- Holds screw terminals above a transformer's coil former. Datum: former's centre in x and y, top of its flange at z = 0.
- Flange: 1.8 mm thick at x = 0, thinning evenly to 1.5 mm at x = ±29 mm; to y = -50 mm, with 2.8 mm holes at (±29, -37) and (0, -44).
- Up to four terminals, screws at x = ±7.9 and ±23.7 mm, y = -43.5 mm. Each has a 6.8 x 7.4 mm plate, 1.21 mm thick, a solder tab hanging 8.4 mm down in front, and a tang 4 mm wide going down 5.3 mm behind the screw.
- M3.5 screws, 8 mm long under the head, tightened to 0.8 N m and pushed down with 100 N.
- Flat links, 22.6 x 7 mm, lie across neighbouring plates under the screws, centred on y = -43.5 mm, and slip out to the front.
- Sleeved leads up to 2.4 mm thick pass underneath to the tabs.
- The core's face is at y = -20 mm.
- 95 °C nearby; flame-retardant material.
- Two a transformer, front and rear: 40,000 a year.

Screws that are moved in service need metal threads, so PA6-GF30 V0 is moulded over four hexagonal M3.5 brass inserts. The hexagon takes the 0.8 N m.

The seats are 9.8 mm above the flange, which keeps the hanging tabs 1.4 mm off it. Under them a 3.3 mm deck stands on three legs, with 6.5 mm of height for the leads between the screws. The screws themselves end 3.0 mm above the flange, so the leads pass beside them. Between two legs 27.5 mm apart, 100 N gives 460 N mm, or about 26 MPa if only 10 mm of the deck's depth counts.

Each terminal lies in a channel with 0.3 mm of play a side, which stops it turning, and has a slot for its tang. The deck is cored from below to even out its walls.

Three 2.4 mm pegs pass through the flange and are staked hot into 4 mm heads.

The model, in FreeCAD:

```python
"""Terminal board."""

from math import cos, radians, sin, tan

import FreeCAD as App
import Part
from FreeCAD import Vector

FLANGE_T = 1.8
DRAFT = 0.6
BOARD_W, BOARD_FRONT, BOARD_REAR, STEP_Y = 64.2, -47.6, -28, -39.8
DECK_UNDER, SEAT_Z, LAND_Z, STEP_Z = 6.5, 9.8, 10.4, 11.2
END_LEG, MID_LEG, MID_LEG_D, GROOVE_W, NOTCH_Y = 2.6, 4, 12, 6.5, -32
LEAD_NOTCH, LEAD_NOTCH_D = [(-5.9, 0), (-2.6, 0), (-2.7, 2.6), (-3.7, 2.6)], 1.6  # left of each tab
PEG_D = 2.4
PEG_PROUD = 2.4
PEG_HEAD = 4
PEG_BOSS = 4.2
PEG_X = 29
PEGS = [(-PEG_X, -37), (0, -44), (PEG_X, -37)]
PITCH, SCREW_Y = 15.8, -43.5
TERMINAL_XS = [(k - 1.5) * PITCH for k in range(4)]  # left to right, seen from the front
TERMINAL_T, TERMINAL_R, TERMINAL_W, TERMINAL_L = 1.21, 1, 6.8, 7.4
TAB_W = 4
PLAY = 0.3
BOARD_INSERT_AF, BOARD_INSERT_L = 5, 4
TANG_Y = TERMINAL_L / 2 + TERMINAL_R + TERMINAL_T / 2
SCREW_D = 3.5
BOARD_INSERTS = [(x, SCREW_Y, SEAT_Z) for x in TERMINAL_XS]

UP = Vector(0, 0, 1)


def span(x0, x1, y0, y1, z0, z1):
    """A block between its faces."""
    return Part.makeBox(x1 - x0, y1 - y0, z1 - z0, Vector(x0, y0, z0))


def frustum(low, high, z0, z1):
    """A block with sloping sides, from rectangle low at z0 to rectangle high at z1, each (x0, x1, y0, y1)."""
    ax0, ax1, ay0, ay1 = low
    bx0, bx1, by0, by1 = high
    wedge = Part.makeWedge(ax0, z0, -ay1, -by1, bx0, ax1, z1, -ay0, -by0, bx1)
    return wedge.rotated(Vector(0, 0, 0), Vector(1, 0, 0), 90)


def rounded(x0, x1, y0, y1, z0, z1, r0, r1):
    """A rectangle grown by r0 at z0 and by r1 at z1, its rear corners round and its front ones square."""
    sides = frustum(
        (x0 - r0, x1 + r0, y0 - r0, y1),
        (x0 - r1, x1 + r1, y0 - r1, y1),
        z0, z1,
    )
    rear = frustum(
        (x0, x1, y0 - r0, y1 + r0),
        (x0, x1, y0 - r1, y1 + r1),
        z0, z1,
    )
    right = Part.makeCone(r0, r1, z1 - z0, Vector(x1, y1, z0), UP, 90)
    left = Part.makeCone(r0, r1, z1 - z0, Vector(x0, y1, z0), UP, 90)
    left = left.rotated(Vector(x0, y1, z0), UP, 90)
    return sides.multiFuse([rear, right, left]).removeSplitter()


def make_insert(d, across, length):
    """A moulded-in brass insert, its face at z = 0: the hexagon takes the torque and the groove the pull."""
    base = Vector(0, 0, -0.3 * length - length / 4)
    groove = Part.makeCylinder(across, length / 4, base).cut(
        Part.makeCylinder((across + d) / 4, length / 4, base)
    )
    r = across / 2 / cos(radians(30))
    corners = [Vector(r * cos(radians(60 * k)), r * sin(radians(60 * k)), 0) for k in range(6)]
    hexagon = Part.Face(Part.makePolygon(corners + corners[:1]))
    return hexagon.extrude(Vector(0, 0, -length)).cut(groove)


def make_board_insert():
    return make_insert(SCREW_D, BOARD_INSERT_AF, BOARD_INSERT_L)


staked = True

half = BOARD_W / 2
corner_r = 1.5
board = rounded(
    corner_r - half, half - corner_r, BOARD_FRONT + corner_r, BOARD_REAR - corner_r,
    0, SEAT_Z,
    corner_r - SEAT_Z * tan(radians(1)), corner_r,
)
deck = span(-half, half, BOARD_FRONT, BOARD_REAR, SEAT_Z, STEP_Z)
rear_corners = [e for e in deck.Edges if e.BoundBox.ZLength > 1 and e.BoundBox.YMin > STEP_Y]
board = board.fuse(deck.makeFillet(corner_r, rear_corners))

# three legs carry the deck; the leads run between them
slope = DECK_UNDER * tan(radians(1))
boss = Part.makeCone(PEG_BOSS / 2, PEG_BOSS / 2 + slope, DECK_UNDER, Vector(*PEGS[2], 0))
bosses = [boss, boss.mirror(Vector(0, 0, 0), Vector(1, 0, 0))]
mid_leg = rounded(
    -MID_LEG / 2, MID_LEG / 2, BOARD_FRONT - 1, BOARD_FRONT + MID_LEG_D,
    0, DECK_UNDER,
    0, slope,
)
lead_space = frustum(
    (END_LEG - half, half - END_LEG, BOARD_FRONT - 1, BOARD_REAR + 1),
    (END_LEG - half + slope, half - END_LEG - slope, BOARD_FRONT - 1 + slope, BOARD_REAR + 1 - slope),
    0, DECK_UNDER,
)
for leg in [mid_leg] + bosses:
    lead_space = lead_space.cut(leg)
board = board.cut(lead_space)

# cored behind and between the terminals
core_x = PEG_X - PEG_BOSS / 2 - 0.5
core_y = SCREW_Y + TANG_Y + 2.3
core_top = DECK_UNDER + 1.6
slope = 1.6 * tan(radians(3))
core = frustum(
    (GROOVE_W, core_x, SCREW_Y - 0.5, BOARD_REAR - 2),
    (GROOVE_W + slope, core_x - slope, SCREW_Y - 0.5 + slope, BOARD_REAR - 2 - slope),
    DECK_UNDER, core_top,
)
for x0, x1 in [(GROOVE_W - 1, PITCH - TERMINAL_W / 2), (PITCH + TERMINAL_W / 2, core_x + 1)]:
    core = core.cut(rounded(x0, x1, SCREW_Y - 1.5, core_y, DECK_UNDER, core_top, 0, slope))
board = board.cut(core).cut(core.mirror(Vector(0, 0, 0), Vector(1, 0, 0)))

board = board.cut(span(-half, half, BOARD_FRONT, STEP_Y, LAND_Z, STEP_Z + 1))
board = board.cut(span(-GROOVE_W / 2, GROOVE_W / 2, STEP_Y, BOARD_REAR, LAND_Z, STEP_Z + 1))

notch_r = (GROOVE_W - 0.5) / 2
notch_top_r = notch_r + STEP_Z * tan(radians(1))
notch_centre = Vector(0, NOTCH_Y + notch_r, DECK_UNDER)
notch_end = Part.makeCone(notch_r, notch_top_r, STEP_Z, notch_centre, UP, 180)
notch_end = notch_end.rotated(notch_centre, UP, 180)
notch = frustum(
    (-notch_r, notch_r, notch_centre.y, BOARD_REAR + 1),
    (-notch_top_r, notch_top_r, notch_centre.y, BOARD_REAR + 1),
    DECK_UNDER, DECK_UNDER + STEP_Z,
)
board = board.cut(notch.fuse(notch_end))

# each terminal has a channel against turning, an insert for its screw, a slot for its tang and a notch for its lead
channel_w = TERMINAL_W / 2 + PLAY
channel_l = TANG_Y + TERMINAL_T / 2 + PLAY
for x in TERMINAL_XS:
    board = board.cut(
        span(x - channel_w, x + channel_w, SCREW_Y - channel_l, SCREW_Y + channel_l, SEAT_Z, STEP_Z + 1)
    )
for place in BOARD_INSERTS:
    board = board.cut(make_board_insert().translated(Vector(*place)))
slot_w = (TAB_W + PLAY) / 2
slot_front = SCREW_Y + TANG_Y - (TERMINAL_T + PLAY) / 2
slot_rear = SCREW_Y + TANG_Y + (TERMINAL_T + PLAY) / 2
for x in TERMINAL_XS:
    board = board.cut(span(x - slot_w, x + slot_w, slot_front, slot_rear, DECK_UNDER, SEAT_Z))
    board = board.cut(
        span(x - slot_w, x + slot_w, slot_front - 1, slot_rear, SEAT_Z - TERMINAL_R, SEAT_Z)  # room for the tang's bend
    )
for x in TERMINAL_XS:
    points = [Vector(x + u, BOARD_FRONT, DECK_UNDER + v) for u, v in LEAD_NOTCH]
    outline = Part.Face(Part.makePolygon(points + points[:1]))
    board = board.cut(outline.extrude(Vector(0, LEAD_NOTCH_D, 0)))

for x, y in PEGS:  # through the flange, and staked hot under it
    flange = FLANGE_T - abs(x) * tan(radians(DRAFT))
    peg_l = flange + PEG_PROUD * (not staked)
    board = board.fuse(Part.makeCylinder(PEG_D / 2, peg_l, Vector(x, y, -peg_l)))
    if staked:
        head_t = PEG_PROUD * (PEG_D / PEG_HEAD) ** 2
        board = board.fuse(Part.makeCylinder(PEG_HEAD / 2, head_t, Vector(x, y, -flange - head_t)))

result = board.removeSplitter()
Part.show(result)
```
